- 1,800 a year, twelve for each machine.
- Each is a seat between a welded steel pedestal and the cast-iron foot of a robot arm, one at every foot bolt.
- Datum: the bolt's axis, on the pedestal's top plate. The plate is 50 mm thick, tapped M24 here, and no longer flat after welding.
- From above, a machined round face of 86 mm diameter on the cast foot lands on the seat, with a 26 mm bolt hole.
- The nearest edge of the top plate is 62 mm from the axis.
- All twelve seats of a pedestal must end up in one plane, or the foot twists as it is bolted down.
- Load: 200 kN from the bolt, plus up to 30 kN from the arm's tilting.
- Dust and hose water around it.

Facing the whole top plate would remove a lot of metal for twelve small contacts, so I raise only the contacts. Each pad is a plain ring of S235, laser-cut with stock on its thickness and welded round its rim. All twelve are then milled in one plane on the finished pedestal, which takes out the welding distortion.

The outside is 90 mm, so the 86 mm face above lands wholly on it even 2 mm off centre. That leaves 17 mm of plate for the weld at the tightest spot. The bore is 26, the normal clearance for M24. Finished thickness is 6 mm.

The contact ring, 86 outside and 26 inside, has 5,280 mm². Under 230 kN that is 44 MPa, which mild steel carries without any hardening.

CAD program (OpenSCAD, mm):

```openscad
// Pedestal pad.

$fn = 96;

clearance_m24 = 26;
pedestal_pad_d = 90;
pedestal_pad_t = 6;
eps = 0.01;

module ring(bore, d, w) {
    difference() {
        cylinder(d = d, h = w);
        translate([0, 0, -eps])
            cylinder(d = bore, h = w + 2 * eps);
    }
}

ring(clearance_m24, pedestal_pad_d, pedestal_pad_t);
```
